Please design the floor of the drive box of a magnetic welding carriage. It carries two upright axles and the lower end of the magnet yoke. Measure x back from the work's face, y from the middle, z up from the floor's underside.

- Axle bearings, 10 × 26 × 8: x 24.7, y ±50.8, z 2 to 10, put in from above. Each takes 110 N back from the work.
- Yoke: stands at z 10 and pulls 220 N toward the work; M5 threads at x 28.5, y ±13.
- Chain tensioner: stands at z 10, held by an M6 screw from below; it needs 7 mm of travel, x 49.9 to 56.9.
- End walls at y ±80: M4 screws at x 34 and 69.5, z 4.5.
- Back cover at x 84: M4 screws at y ±76, z 5.
- Spatter pan, its inner face at x 5: M3 screws from below at x 10, y ±69.

Hot, dusty surroundings. We build 300 a year.

Everything here depends on where the two bearings sit relative to each other, so I mill the plate from 6061 and bore both seats in one clamping. It is 78 × 160 × 10 mm. The 10 mm is settled by the bearings: an 8 mm seat from above leaves a 2 mm ledge under the outer ring, with a 20 mm hole through it for the axle's end. The seats are 25.99 mm, a light press, with a lead-in.

The same thickness lets M4 threads enter the edges for the walls and cover, which saves brackets. The yoke's screws come from below in counterbores 5.4 mm deep, so their heads lie flush and 4.6 mm of metal remains under them.

A 6.6 mm slot, 7 mm between its end centres, lets the tensioner move while its screw is reached from outside. The front edge stops at x 6, which leaves 1 mm to the pan.

The model, in CadQuery:

```python
"""Bottom plate. Here x runs toward the work, so the brief's x values are negative; z = 0 is the underside."""

import math
import cadquery as cq

BOTH = (-1, 1)
PITCH = {2: 0.4, 3: 0.5, 4: 0.7, 5: 0.8, 6: 1, 8: 1.25}
CLEARANCE = {2: 2.4, 3: 3.4, 4: 4.5, 5: 5.5, 6: 6.6, 8: 9}
COUNTERBORE = {3: 6, 4: 7.5, 5: 9.5, 6: 11}
HEAD_ROOM = 0.4  # a counterbore is so much deeper than its head
BEARING = {6000: (10, 26, 8, 15.1), 688: (8, 16, 5, 10.6), 6801: (12, 21, 5, 14.9), 6901: (12, 24, 6, 15.8), 626: (6, 19, 6, 10.2)}  # bore, outside, width, inner ring
SEAT = {size: (round(outside - 0.01, 2), width) for size, (_, outside, width, _) in BEARING.items()}  # bored to press the outer ring: diameter, depth
LEAD_IN = 0.5
BODY_L = 180
FRAME_BACK = -84
FRAME_FRONT = -6
WALL = 10
INSIDE = BODY_L / 2 - WALL
SCREW_INSET = 4.5
BOTTOM_SCREW_X = (-69.5, -34)
COVER_SCREW_Y = 76  # beside the control box, so that the cover comes off with the box on it
PAN_SCREW_X = -10
PAN_SCREW_Y = 69
WHEEL_D = 50
TYRE_SQUEEZE = 0.3  # the magnets pull the tyres so far flat against the work
AXLE_X = TYRE_SQUEEZE - WHEEL_D / 2
AXLE_RELIEF = 20
CHAIN_PITCH = 6.35
CHAIN_SPAN, CHAIN_LEG = 16, 9  # pitches between the axles, and from each to the tension roller
AXLE_Y = CHAIN_PITCH * CHAIN_SPAN / 2
TENSION_X = AXLE_X - math.sqrt((CHAIN_LEG * CHAIN_PITCH) ** 2 - AXLE_Y ** 2)
TENSION_SLOT = (-6, 1)
YOKE_X = -28.5
YOKE_SCREW_Y = 13
SLOT_W = 6.6


def tapped(plane, points, m, depth):
    """Blind threads, drilled three pitches deeper."""
    r = round(m - PITCH[m], 2) / 2
    drill = depth + 3 * PITCH[m]
    tip = drill + r / math.tan(math.radians(59))
    thread = (
        cq.Workplane("XZ")
        .polyline([(0, 0), (m / 2, 0), (m / 2, -depth), (r, -depth), (r, -drill), (0, -tip)])
        .close()
        .revolve(360, (0, 0, 0), (0, 1, 0))
        .val()
    )
    return cq.Workplane(plane).pushPoints(points).eachpoint(lambda loc: thread.moved(loc), True)


# A level plate of the body, tapped for the end plates and the cover.
plate = cq.Workplane("XY", origin=(FRAME_BACK, 0, 0)).box(
    FRAME_FRONT - FRAME_BACK, 2 * INSIDE, WALL, centered=(False, True, False)
)
for s in BOTH:
    end = cq.Plane(origin=(0, s * INSIDE, SCREW_INSET), xDir=(1, 0, 0), normal=(0, s, 0))
    plate = plate.cut(tapped(end, [(x, 0) for x in BOTTOM_SCREW_X], 4, 8))
back = cq.Plane(origin=(FRAME_BACK, 0, WALL / 2), xDir=(0, 1, 0), normal=(-1, 0, 0))
plate = plate.cut(tapped(back, [(s * COVER_SCREW_Y, 0) for s in BOTH], 4, 7.5))

# Bearing seats with a lead-in.
axles = [(AXLE_X, s * AXLE_Y) for s in BOTH]
plate = (
    plate.faces(">Z").workplane(origin=(0, 0, WALL))
    .pushPoints(axles)
    .cboreHole(AXLE_RELIEF, *SEAT[6000])
    .faces(">Z").edges("%CIRCLE")
    .chamfer(LEAD_IN)
)

plate = (
    plate.faces("<Z").workplane(origin=(0, 0, 0))
    .pushPoints([(YOKE_X, s * YOKE_SCREW_Y) for s in BOTH])
    .cboreHole(CLEARANCE[5], COUNTERBORE[5], 5 + HEAD_ROOM)
)
plate = (
    plate.faces(">Z").workplane(origin=(0, 0, WALL))
    .pushPoints([(PAN_SCREW_X, s * PAN_SCREW_Y) for s in BOTH])
    .hole(3)
)
slot = (
    cq.Workplane("XY", origin=(TENSION_X + sum(TENSION_SLOT) / 2, 0, 0))
    .slot2D(TENSION_SLOT[1] - TENSION_SLOT[0] + SLOT_W, SLOT_W)
    .extrude(WALL)
)

result = plate.cut(slot)
```
